Links on both sides of a plug-in feeder turn the straight push of a hand grip into a 9° tilt of the breaker module. In mm from the unit's front and underside (y/z), a link's front pivot travels level from 121/159 to 145.6/159, while its rear pivot swings with the module from 230.8/181.1 to 255/183. The front pivot is a 9.8 mm stud with 3 mm between its shoulders, the rear one a 6.8 mm pin with 3.2 mm, and on the right side a fixed wall leaves 5 mm beside the moving arm. A hand puts up to 200 N on the grip, either way, and one link may have to take all of it. The pivots are greased and work in dry air; with two to a unit, 6,000 are needed a year.

Both pairs of pivot positions lie 111.95 mm apart, so a rigid flat link of that length gives the whole motion. It is laser-cut from 2.5 mm sheet, which runs freely between shoulders 3 and 3.2 mm apart. Being flat and symmetrical, one shape serves both sides.

The holes are 10 and 7 mm, each 0.2 mm over its pivot. The link is 16 mm wide with round ends, which leaves 3 mm of metal beside the larger hole. There 205 N (200 / cos 12°) pulls on 6 x 2.5 mm, or 14 MPa, so plain DC01 is enough.

Pushing could buckle a thin strip, but this one holds some 3.4 kN (π² x 210,000 x 20.8 / 112²) against the same 205 N.

A third hole, 8 mm in diameter, lies 27 mm from the rear pivot. Tumbling takes the burr off the edges, and zinc protects the link where paint would rub away at the pivots.

CAD program (OpenSCAD, mm):

```openscad
// Tilt link, drawn level along y from the centre of its front pivot, with its thickness along x.
// The places below are y, z from the unit's front and underside; TILT_AT is the module's hinge.

$fn = 96;

LINK = 2.5;
PIVOT_HOLE = 7;
TILT_AT = [255, 28];
TILT = 9;
LINK_REAR = [255, 183];
LINK_FRONT = [121, 159];
LINK_STUD = 9.8;
LINK_LENGTH = norm(turn(LINK_REAR, TILT, TILT_AT) - LINK_FRONT);

function turn(p, angle, about = [0, 0]) =
    let (s = sin(angle), c = cos(angle), u = p[0] - about[0], v = p[1] - about[1])
    [about[0] + u * c - v * s, about[1] + u * s + v * c];

module disc(d, at = [0, 0]) {
    translate(at) circle(d = d);
}

module slot(width, p, q) {
    hull() {
        disc(width, p);
        disc(width, q);
    }
}

rotate([90, 0, 90])
    linear_extrude(LINK)
        difference() {
            slot(16, [0, 0], [LINK_LENGTH, 0]);
            disc(LINK_STUD + 0.2);
            disc(PIVOT_HOLE, [LINK_LENGTH, 0]);
            disc(8, [LINK_LENGTH - 27, 0]);
        }
```
